- Function: carries one overhung robot wheel and takes its drive from a gear.
- Datum: the inboard face of the inner bearing; distances run outward.
- Bearings: 6 mm bore, 6 wide, inner ring 10.2 outside; at 0 to 6 and 27 to 33 mm. The outer one is fixed in its housing and must locate the shaft both ways, with the wheel on or off. The inner one floats.
- Between them: spacer, gear, spacer, of 6.1, 6 and 6.1 mm bore. The gear's M4 set screw stands at 18 mm.
- Wheel hub: 6 mm bore, from 38 to 66 mm, with M4 set screws at 43 and 51 in line with the gear's.
- Inboard of the datum a 5 mm E-clip (0.7 thick) must keep the stack on.
- Load: 30 N across the shaft at up to 90 mm; torque 1.3 N·m; 77 rpm.
- Eight a year, dry indoor use.

The wheel load acts 60 mm beyond the middle of the outer bearing: 30 × 60 = 1,800 N·mm. In a 6 mm shaft that is 85 MPa, and 1.3 N·m adds 31 MPa of shear. The bores forbid a thicker shaft, so I take 42CrMo4, which leaves room for knocks.

It is turned, the flats are milled, and the seats are ground to 5.99 mm between small centres in the ends. These are 60° centres, 2 mm across, with a 1 mm pilot hole that ends 2.2 mm below the face. The tip of a 60° machine centre reaches 1.73 mm in, so it hangs free and the cone carries the shaft. In a plain 90° cone of that width, only 1 mm deep, the machine centre would stand on its tip.

A collar, 9 mm across and 5 long, fills the space from bearing to hub. It bears on the 10.2 mm inner ring without touching the outer one. With the spacer and fixed gear on the other side, it locates the shaft even when the wheel is off.

The clip's groove lies inboard of the inner bearing, where the shaft carries no bending. It leaves the floating bearing 0.2 mm of play.

The flats are 0.5 mm deep, 8 mm long under the gear and 16 under the hub. Each reaches 4 mm past the middle of its outermost screws.

CAD program (CadQuery, mm):

```python
"""Wheel shaft.

Its inboard end is z = 0, 2.5 mm inboard of the brief's datum, and z runs outward.
Sizes named _R count from the robot's middle, 57 mm inboard of the datum.
"""

import cadquery as cq

EDGE = 0.5  # broken edges and lead-ins
WHEEL_R = 137  # from the robot's middle to the wheel's mid-plane
ROW = 10  # from the mid-plane to either of the wheel's two rows of rollers
WEB_HALF = 8
WHEEL_HALF = ROW + WEB_HALF
GEAR_L = 14
GEAR_SCREW_Z = 10
GEAR_RECESS_DEPTH = 3
SHAFT_D = 5.99
FLAT = 2.5
BEARING_W = 6
SPACER_L = 5
GROOVE_D = 5
GROOVE_W = 0.75
SHAFT_TAIL, CLIP_PLAY, CENTRE_D = 2.5, 0.2, 2
CENTRE_PILOT_D, CENTRE_DEPTH = 1, 2.2  # the pilot hole keeps the machine centre off its tip
COLLAR_D, COLLAR_L = 9, 5  # the shaft's collar and its gear hold the outer bearing between them, with the wheel on or off
MOTOR_R = 57
SPACER_R = MOTOR_R + BEARING_W  # the inner bearing ends here
GEAR_R = SPACER_R + SPACER_L - GEAR_RECESS_DEPTH
BLOCK_R = GEAR_R + GEAR_L + SPACER_L
COLLAR_R = BLOCK_R + BEARING_W
HUB_R = COLLAR_R + COLLAR_L
SHAFT_R = MOTOR_R - SHAFT_TAIL
GROOVE_Z, COLLAR_Z = SHAFT_TAIL - CLIP_PLAY, COLLAR_R - SHAFT_R
SPIGOT_L = 4
HUB_SEAT = WHEEL_R - WHEEL_HALF - HUB_R
HUB_L = HUB_SEAT + SPIGOT_L
HUB_SCREWS_Z = (5, 13)
SHAFT_L = HUB_R + HUB_L - SHAFT_R
FLAT_L = 8
GEAR_FLAT = (GEAR_R + GEAR_SCREW_Z - SHAFT_R - FLAT_L / 2, GEAR_R + GEAR_SCREW_Z - SHAFT_R + FLAT_L / 2)
HUB_FLAT = (HUB_R + HUB_SCREWS_Z[0] - SHAFT_R - FLAT_L / 2, HUB_R + HUB_SCREWS_Z[1] - SHAFT_R + FLAT_L / 2)

collar = cq.Workplane("XY").workplane(offset=COLLAR_Z).circle(COLLAR_D / 2).extrude(COLLAR_L)
groove = (
    cq.Workplane("XY")
    .workplane(offset=GROOVE_Z)
    .circle(SHAFT_D)
    .circle(GROOVE_D / 2)
    .extrude(-GROOVE_W)
)

shaft = cq.Workplane("XY").circle(SHAFT_D / 2).extrude(SHAFT_L).edges("%CIRCLE").chamfer(EDGE).union(collar)
for end_face in ("<Z", ">Z"):  # 60 degree centres
    shaft = shaft.faces(end_face).workplane().cskHole(CENTRE_PILOT_D, CENTRE_D, 60, depth=CENTRE_DEPTH)
shaft = shaft.cut(groove)
for start, end in (GEAR_FLAT, HUB_FLAT):
    flat = cq.Workplane("XY", origin=(FLAT, 0, start)).box(
        SHAFT_D, SHAFT_D, end - start, centered=(False, True, False)
    )
    shaft = shaft.cut(flat)

result = shaft
```
